The stacker's floor guard needs a bottom plate that holds two safety scanners at the front corners. x runs forward, y from the centreline, z from the floor; the plate's top is at z 45.

Fixed for good on top of it are:
- side plates at y ±400 to ±408, ending at x 660
- a bowed bar, outer face on a 2,300 mm radius, at x 772 in the middle and reaching y ±308
- a short wall beside each scanner, y ±318 to ±323, x 650 to 697

The scanners are 72 mm round, centred at x 705, y ±360, each with two M5 screws from below at 22 mm before and behind its centre. Their aim must hold when the guard is bumped. Behind the plate, the steered wheel unit sweeps, at the plate's height, a 135 mm radius round x 455, y 210. Keep 30 mm of ground clearance. 200 a year.

Aim depends on one stiff, flat seat, so both scanners stand on the same plate, and the side plates, the short walls and the bar are welded to it. It is laser-cut from 6.35 mm S235, and its underside is 38.6 mm above the floor.

The front edge is an arc 8 mm outside the bowed bar, which leaves a ledge for the bar's weld. The outer front corners are rounded to 40 mm, close round the scanners, so no sharp corner leads the truck.

At the back, the middle of the plate ends at x 610, 20 mm clear of the sweep of the wheel unit. Toward the sides it reaches back to x 575. That gives each side plate an 85 mm seam where it would otherwise have 50. The four scanner holes are 5.5 mm, for M5 screws from below.

The part in build123d (millimetres):

```python
"""Guard base. x and y are as in the brief; z = 0 is the plate's underside, 38.65 mm above the floor."""

from build123d import *

SIDES = (-1, 1)
T6 = 6.35
T8 = 7.94
CLEAR = {3: 3.4, 4: 4.5, 5: 5.5, 6: 6.6, 8: 9, 10: 11, 12: 13.5, 16: 17.5, 22: 22.5}
HALF = 400
EDGE_X = 772
EDGE_R = 2300
SCANNER_X = 705
SCANNER_Y = 360
SCANNER_BOLT = 22
SCANNER_BOLTS = [(SCANNER_X + a * SCANNER_BOLT, s * SCANNER_Y) for s in SIDES for a in SIDES]


def both_halves(half, axis=0):
    """A symmetric outline from the corners of one half."""
    return half + [(-p[0], *p[1:]) if axis == 0 else (p[0], -p[1], *p[2:]) for p in half[::-1]]


def outline(points, plane=Plane.XY, blend=fillet):
    """A face through (u, v) corners; a third number rounds that corner."""
    with BuildSketch() as sketch:
        Polygon(*[p[:2] for p in points], align=None)
        for p in points:
            if len(p) > 2:
                blend(sketch.vertices().sort_by_distance((*p[:2], 0))[0], p[2])
    face = sketch.face()
    return plane * (face if face.normal_at().Z > 0 else -face)


edge = HALF + T8
with BuildPart() as base:
    with BuildSketch() as plan:
        with Locations((EDGE_X - EDGE_R, 0)):
            Circle(EDGE_R + 8)
        add(outline(both_halves([(610, 0.85 * SCANNER_Y, 60), (575, edge - 25), (575, edge), (EDGE_X + 20, edge)], 1)), mode=Mode.INTERSECT)
        fillet([v for v in plan.vertices() if v.X > SCANNER_X], 40)
        with Locations(*SCANNER_BOLTS):
            Circle(CLEAR[5] / 2, mode=Mode.SUBTRACT)
    extrude(amount=T6)

result = base.part
```
